- Job: the floor of a small linear slide. It ties guide rail and two screw-bearing blocks to the machine bed.
- Datum: bed z = 0, centre line x = 0, drive block's front face y = 0. The body ends at y = 150.
- Rail: 12 wide, 110 long, foot at z 5.5, five M3 screws at 25 pitch about y 81. It needs a side to align on.
- Drive block, y 0 to 24, foot at z 8: M4 at (±10, 12), 3 mm dowels at (9.4, 4.5) and (−9.4, 19.5).
- Far block, y 138 to 150, foot at z 8: M4 at (±4.5, 144), dowels at (±10.5, 141.5), inserted from below.
- A motor plate must seat on the drive block's front face alone.
- Side covers: inner faces x ±18.3, outer ±21, lower edge z 6.3.
- Bed: M4 at x ±10.5, y 29, 79, 129, entering 6; 4 mm dowels at y 43.5 and 118.5.
- Load: 150 N along y, 28 above the bed; 700 N in a crash at the end of travel. 1,500 a year.

The section hardly changes along the length, so I cut it from a 6063 extrusion and mill only what locates. It has an 8 mm floor, 6 mm ledges under the side covers and two kerbs up to z 14 just inside them.

The rail sits in a pocket 2.5 mm deep whose left wall is its shoulder. The pocket is 114 mm long and ends at the blocks, which therefore stand on the full floor. Floor, pocket and the blocks' dowel holes are cut in one set-up, so that rail and screw agree.

The bed's M4 threads lie outside the pocket. They are blind with flat floors and leave 0.9 mm of metal, so a screw that enters 6 mm can't reach the guide. A longer one can: at 2 N m an M4 pushes with about 2.5 kN, and that floor shears at about 1.4 kN. The screws' length must therefore suit the bed's thickness. The bed's dowels, a round hole and a slot, fall midway between rail screws. Clearance holes from below let the far dowels be pressed in once the far block is in place.

The base starts at y 0.5, so the motor plate can't touch it.

CAD program (CadQuery, mm):

```python
"""Base."""

import cadquery as cq

MID_STROKE = 101
BODY_FRONT, BODY_BACK = 22, 172
BODY_HALF = 21


class Holes:
    def __init__(self, name, at, into, kind, d, depth, through=False, head=None, flat=False):
        self.name, self.at, self.into, self.kind = name, at, into, kind
        self.d, self.depth, self.through, self.head, self.flat = d, depth, through, head, flat


PITCH = {2.5: 0.45, 3: 0.5, 4: 0.7}
CLEAR = {2.5: 2.9, 3: 3.4, 4: 4.5}
RUN_OUT, FLAT_RUN_OUT = 1.3, 1.1  # a blind hole is drilled so much deeper than its thread or seat
UP = 1
DOWN = -1
SIDES = (1, -1)
RAIL_W = 12
RAIL_L = 110
RAIL_PITCH = 25
RAIL_Y = 103
RAIL_Z = 5.5
RAIL_HOLES = [k * RAIL_PITCH for k in range(-2, 3)]
BASE_L = BODY_BACK - BODY_FRONT
BASE_SETBACK = 0.5  # its drive end stops short of the housing's face, so the motor plate seats on the housing alone
FLOOR_Z, LEDGE_Z, KERB_Z = 8, 6, 14
CHANNEL_HALF, KERB_OUT, SEAT_GAP = 14.3, 18.1, 0.5
CORNER_R, EDGE_R = 3.3, 0.4
SEAT_L, SEAT_R = RAIL_L + 4, 1.8  # the rail's seat is a pocket between the end blocks, which stand on the full floor
HOUSING_FOOT_Y, FAR_FOOT_Y, FOOT_SEAT = 34, 166, 4.3
HOUSING_FEET = [(10 * s, HOUSING_FOOT_Y) for s in SIDES]
FAR_FEET = [(4.5 * s, FAR_FOOT_Y) for s in SIDES]
DOWEL_D = 3
DOWEL_SUNK = 4
DOWEL_TIGHT = DOWEL_D - 0.03
HOUSING_DOWELS = [(9.4 * s, HOUSING_FOOT_Y - 7.5 * s) for s in SIDES]
FAR_DOWELS = [(10.5 * s, FAR_FOOT_Y - 2.5) for s in SIDES]  # ahead of the screws, so the far block fits one way round only
MOUNT_X, MOUNT_PITCH = 10.5, 50
USER_THREAD = 6  # the bed's M4 screws may enter so far at most; a longer one could break through the hole's thin floor
LOCATOR_D, LOCATOR_DEEP, LOCATOR_SLOT, LOCATOR_PLAY = 4, 3.5, 6, 0.04  # a 4 H7 hole and a slot for the machine's ISO 2338 dowels
LOCATOR_Y = [RAIL_Y - BODY_FRONT + 1.5 * RAIL_PITCH * s for s in SIDES]
BASE_LOCATOR = Holes("locating", [(0, LOCATOR_Y[1], 0)], UP, "ream", LOCATOR_D, LOCATOR_DEEP, flat=True)
BASE_RAIL = Holes("rail", [(0, RAIL_Y - BODY_FRONT + y, RAIL_Z) for y in RAIL_HOLES], DOWN, "tap", 3, RAIL_Z, True)
BASE_HOUSING_DOWEL = Holes("housing dowel", [(x, y - BODY_FRONT, FLOOR_Z) for x, y in HOUSING_DOWELS], DOWN, "ream", DOWEL_TIGHT, DOWEL_SUNK)
BASE_FAR_DOWEL = Holes("far dowel", [(x, y - BODY_FRONT, FLOOR_Z) for x, y in FAR_DOWELS], DOWN, "ream", DOWEL_TIGHT, DOWEL_SUNK, True)
BASE_DOWEL_WAY = Holes("dowel way", [(x, y - BODY_FRONT, 0) for x, y in FAR_DOWELS], UP, "drill", CLEAR[DOWEL_D], FLOOR_Z - DOWEL_SUNK - RUN_OUT)
BASE_MOUNT = Holes("mounting", [(MOUNT_X * s, MID_STROKE - BODY_FRONT + k * MOUNT_PITCH, 0) for s in SIDES for k in (-1, 0, 1)], UP, "tap", 4, USER_THREAD, flat=True)
BASE_FOOT = Holes("end block", [(x, y - BODY_FRONT, 0) for x, y in HOUSING_FEET + FAR_FEET], UP, "drill", CLEAR[4], FLOOR_Z, True, (7.6, FOOT_SEAT))


def pilot(h):
    """The drill that goes before the tap or reamer."""
    return h.d - PITCH[h.d] if h.kind == "tap" else round(h.d - 0.2, 1) if h.kind == "ream" else h.d


def mouth(h):
    """The diameter of a hole's countersink or lead-in."""
    return h.head[0] if h.head else h.d + 0.4


def drill(body, *sets):
    for h in sets:
        r, top, core = h.d / 2, mouth(h) / 2, pilot(h) / 2
        start = [(top, h.head[1]), (r, h.head[1])] if h.head else [(r, top - r)]
        floor, point = (h.depth + FLAT_RUN_OUT, 0) if h.flat else (h.depth + RUN_OUT, 0.6 * core)
        if h.through:
            end = [(r, h.depth), (0, h.depth)]
        else:
            step = [(r, h.depth), (core, h.depth)] if core < r else []
            end = [*step, (core, floor), (0, floor + point)]
        profile = [(x, h.into * z) for x, z in [(0, 0), (top, 0), *start, *end]]
        tool = cq.Workplane("XZ").polyline(profile).close().revolve(360, (0, 0), (0, 1))
        for at in h.at:
            body = body.cut(tool.translate(at))
    return body


base = (
    cq.Workplane("XZ", origin=(0, BASE_SETBACK, 0))
    .lineTo(BODY_HALF, 0)
    .lineTo(BODY_HALF, LEDGE_Z - EDGE_R)
    .tangentArcPoint((-EDGE_R, EDGE_R))
    .lineTo(KERB_OUT, LEDGE_Z)
    .lineTo(KERB_OUT, KERB_Z - EDGE_R)
    .tangentArcPoint((-EDGE_R, EDGE_R))
    .lineTo(CHANNEL_HALF + CORNER_R, KERB_Z)
    .tangentArcPoint((-CORNER_R, -CORNER_R))
    .lineTo(CHANNEL_HALF, FLOOR_Z)
    .lineTo(0, FLOOR_Z)
    .mirrorY()
    .extrude(-(BASE_L - BASE_SETBACK))
)

# its left wall is the rail's shoulder
rail_seat = (
    cq.Workplane("XY", origin=(SEAT_GAP / 2, RAIL_Y - BODY_FRONT, RAIL_Z))
    .rect(RAIL_W + SEAT_GAP, SEAT_L)
    .extrude(FLOOR_Z - RAIL_Z)
    .edges("|Z")
    .fillet(SEAT_R)
)
base = base.cut(rail_seat)

base = drill(base, BASE_RAIL, BASE_HOUSING_DOWEL, BASE_FAR_DOWEL, BASE_DOWEL_WAY, BASE_MOUNT, BASE_FOOT, BASE_LOCATOR)

locator_slot = (
    cq.Workplane("XY", origin=(0, LOCATOR_Y[0], 0))
    .slot2D(LOCATOR_SLOT, LOCATOR_D + LOCATOR_PLAY, 90)
    .extrude(LOCATOR_DEEP)
)
result = base.cut(locator_slot)
```
